- Joins a robot's shoulder gear to the arm hanging below; 150 a year, indoors, IP54.
- Datum: arm's top face z = 0, joint axis.
- Arm: pilot bore Ø92, free to z = −3; eight M5 screws from below on Ø102; Ø4 dowel on +Y at radius 51, midway between two screws; O-ring groove out to Ø113.5.
- Gear output: face at z = 72, Ø85, sixteen M4 threads, 10 mm deep, on Ø77.
- The gear's input shaft, Ø35, ends in a 35 × 47 × 7 bearing, 1 mm below that face, on a 0.3 mm shim. Under it, 1 mm away, sits a 35 × 42 × 4 grease seal.
- Below the seal, a cable sleeve: Ø38 pilot, three M3 screws on Ø55.
- A cable liner, Ø85.4, stands inside up to z = 40.
- A fixed skirt, Ø114 inside, starts at z = 70; its own zero dot is on +Y.
- Loads: torque 127 N·m, tilt 200 N·m.

The neck is a tube with a 17 mm web near its top. The web takes the gear's screws, the bearing and the seal. The gear's Ø85 pilot and the Ø47 bearing seat are turned in one chucking, because the input shaft runs in both gear and neck.

The bore below is Ø86: the M4 heads on Ø77 reach Ø84, and the liner needs 85.4. Outside, the foot is Ø117 to cover the O-ring groove, and the top is Ø110 to turn freely inside the skirt. That gives the taper.

At 127 N·m each of the sixteen screws sees 127 / (16 × 0.0385) = 206 N of shear, which clamping friction carries. The foot's 15.5 mm wall holds the M5 threads, 11 mm deep.

The sleeve's M3 holes are blind, so no grease escapes by them. It is turned from thick 6061-T6 tube, drilled, and painted on its outer cone only: seats, pilots and joint faces stay bare. A dot, 4 mm below the skirt's rim, marks the joint's zero.

The model, in build123d:

```python
"""Neck."""

import math
from typing import NamedTuple
from build123d import *

PLATE_Z, PLATE_T = 495, 15
PLATE_TOP = PLATE_Z + PLATE_T
ARM_Z, ARM_H = 341, 50
ARM_TOP = ARM_Z + ARM_H
LEAD_IN = 0.5                               # chamfer of a seat
SPIGOT_PLAY = 0.07                          # spigots are H7/f7
SLIDE = 0.02
SKIRT_H = 34
NECK_FOOT_D, NECK_TOP_D = 117, 110
PITCH = {3: 0.5, 4: 0.7, 5: 0.8, 6: 1}
CLEAR = {3: 3.4, 4: 4.5, 5: 5.5}


def ring_of(count, diameter, start=0.0, x=0.0):
    """Points evenly spaced on a circle about (x, 0)."""
    turns = [math.radians(start + 360 * k / count) for k in range(count)]
    return [(x + diameter / 2 * math.cos(a), diameter / 2 * math.sin(a)) for a in turns]


class Gear(NamedTuple):
    """A hollow strain wave gear. Its z = 0 is the mounting face; the input is above, the output below."""
    od: float
    flange: float
    ring: float         # depth of the bearing's outer ring
    out_d: float
    height: float
    fixed_pcd: float
    out_pcd: float
    screw: int
    cup: float          # the flexspline's cup
    shaft: float
    bore: float
    bearing: float      # outside of the input bearings
    seal: float         # outside of the lip seal
    o_rings: tuple      # bores, at the flange and at the output
    sleeve: tuple       # outside, bore, flange, screw circle


GEAR_25 = Gear(110, 4, 22, 85, 34, 102, 77, 4, 62.6, 35, 29, 47, 42, (90, 66), (27, 24, 64, 55))
DECK, WEB, PILOT, BEARING_W, SEAL_W = 13, 17, 3, 7, 4    # above a gear; below it; depth of its pilot
SEAL_GAP, SEAL_LEDGE = 1, 2                 # from a bearing to its lip seal; the ledge that the seal is pressed against
SHIM_T = 0.3                                # under the lower bearing, picked to leave the input 0.02 to 0.05 of end play
SHOULDER_Z = PLATE_TOP - DECK
NECK_BORE = 86
NECK_SPIGOT = 92
SPIGOT_H = 3
MARK_D, MARK_DEPTH, MARK_OFF = 2, 0.5, 4    # zero mark on the far side (+Y), so far under the skirt's rim


class Holes(NamedTuple):
    """Holes that start at height z and run down (way -1) or up (way 1)."""
    name: str
    at: list
    z: float
    way: int
    d: float
    depth: float
    kind: str = "drill"     # or tap, ream, spot (flat bottom), sink (countersink), mark (a drill's point)
    blind: bool = False


def output_screws(gear):
    return ring_of(16, gear.out_pcd)


def sleeve_screws(gear):
    return ring_of(3, gear.sleeve[3], 60)


def web_holes(gear, top):
    """Clearance holes through the web, for the screws into the gear's output."""
    return Holes("output screws", output_screws(gear), top, -1, CLEAR[gear.screw], WEB)


def sleeve_taps(gear, top):
    """They are blind, so that no grease gets out by them."""
    return Holes("sleeve screws", sleeve_screws(gear), top - WEB, 1, 3, 8, "tap", True)


NECK_SCREWS, NECK_DOWEL = ring_of(8, 102, 22.5), [(0, 51)]
NECK_H = SHOULDER_Z - GEAR_25.height - ARM_TOP          # from the foot to the gear's output face
NECK_HOLES = [
    web_holes(GEAR_25, NECK_H),
    Holes("arm screws", NECK_SCREWS, 0, 1, 5, 11, "tap", True),
    Holes("dowel", NECK_DOWEL, 0, 1, 4, 7, "ream", True)]


def turned(profile, mode=Mode.ADD):
    """Revolves a profile of (radius, z) about Z, into the part that is being built."""
    with BuildSketch(Plane.XZ) as section:
        Polygon(*profile, align=None)
    revolve(section.sketch, Axis.Z, mode=mode)


AXIS = [(0, 0)]


def drilled_depth(holes):
    """How deep the drill's full diameter goes under a blind thread or a reamed hole."""
    return holes.depth + (1.6 * PITCH[holes.d] if holes.kind == "tap" else 0.6)


def drill_d(holes):
    return {"tap": holes.d - PITCH.get(holes.d, 0), "ream": holes.d - 0.2}.get(holes.kind, holes.d)


def drill(*patterns, on=Plane.XY):
    """Cuts hole patterns into the part that is being built."""
    for holes in patterns:
        r, core = holes.d / 2, drill_d(holes) / 2
        profile = [(0, -1), (r, -1), (r, holes.depth), (0, holes.depth)]
        if holes.kind == "sink":
            profile = [(0, 0), (r, 0), (0, r)]
        elif holes.kind == "mark":
            profile[-1] = (0, holes.depth + r * math.tan(math.radians(31)))
        elif holes.blind:
            deep = drilled_depth(holes)
            profile = [(0, 0), (r, 0), (r, holes.depth), (core, holes.depth), (core, deep), (0, deep + core * math.tan(math.radians(20)))]
        elif holes.kind != "spot":
            profile = [(0, 0), (r, 0), (r, holes.depth), (0, holes.depth)]
        with BuildPart(mode=Mode.PRIVATE) as tool:
            turned(profile)
        with Locations(*[on.location * Pos(x, y, holes.z) * Rot(90 - 90 * holes.way, 0, 0) for x, y in holes.at]):
            add(tool.part, mode=Mode.SUBTRACT)


def radial(turn, r, z):
    """A place at radius r whose Z points away from the axis."""
    return Rot(0, 0, turn) * Pos(r, 0, z) * Rot(0, 90, 0)


def zero_mark(r, z):
    """A dot on the far side, with the plane that it lies on. With the marks in line, the motor's encoder tells the exact zero."""
    return Holes("zero mark", AXIS, 0, -1, MARK_D, MARK_DEPTH, "mark"), Plane(radial(90, r, z))


def drill_across(*patterns):
    """Cuts hole patterns that each lie on a plane of their own."""
    for holes, plane in patterns:
        drill(holes, on=plane)


def stepped(*steps, bore=False, lead=LEAD_IN):
    """A turned contour through steps (diameter, from z, to z), with a lead-in on each corner that stands out."""
    corners = [(d / 2, z) for d, low, high in steps for z in (low, high)]
    way, points = (-1 if bore else 1), []
    for k, (r, z) in enumerate(corners):
        beside = k - 1 if k % 2 == 0 else k + 1
        stands_out = beside in (-1, len(corners)) or way * (r - corners[beside][0]) > lead
        eased = [(r - way * lead, z), (r, z + (lead if k % 2 == 0 else -lead))]
        points += (eased if k % 2 == 0 else eased[::-1]) if stands_out else [(r, z)]
    return points


def lathe_body(contours):
    """The solid between an outer and an inner contour, both listed from the bottom up."""
    outer, inner = contours
    turned([*outer, *(inner or [(0, outer[0][1]), (0, outer[-1][1])])[::-1]])


SHIM_Z = 1 + BEARING_W + SHIM_T               # under a gear's output face


def output_bores(gear, top):
    """The steps under a gear: the ledge, which pilots the sleeve, the seats of the lower lip seal and bearing, and the output's H7 pilot."""
    floor = top - SHIM_Z
    ledge = floor - SEAL_GAP - SEAL_W
    return (gear.seal - 2 * SEAL_LEDGE, top - WEB, ledge), (gear.seal, ledge, floor), (gear.bearing + SLIDE, floor, top), (gear.out_d, top, top + PILOT)


def cone_mark(foot, top, rim):
    """The zero mark on a cone between two points (diameter, z), under the skirt's rim."""
    z = rim - MARK_OFF
    return zero_mark((foot[0] + (top[0] - foot[0]) * (z - foot[1]) / (top[1] - foot[1])) / 2, z)


NECK_MARK = cone_mark((NECK_FOOT_D, 0), (NECK_TOP_D, NECK_H + PILOT), PLATE_Z - SKIRT_H - ARM_TOP)


def neck_contours():
    top = NECK_H + PILOT
    outer = stepped((NECK_SPIGOT - SPIGOT_PLAY, 0.3 - SPIGOT_H, 0), (NECK_FOOT_D, 0, top))
    outer[-2:] = [(NECK_TOP_D / 2, top - LEAD_IN), (NECK_TOP_D / 2 - LEAD_IN, top)]
    return outer, stepped((NECK_BORE, 0.3 - SPIGOT_H, NECK_H - WEB), *output_bores(GEAR_25, NECK_H), bore=True)


with BuildPart() as part:
    lathe_body(neck_contours())
    drill(*NECK_HOLES, sleeve_taps(GEAR_25, NECK_H))
    drill_across(NECK_MARK)

result = part.part
```
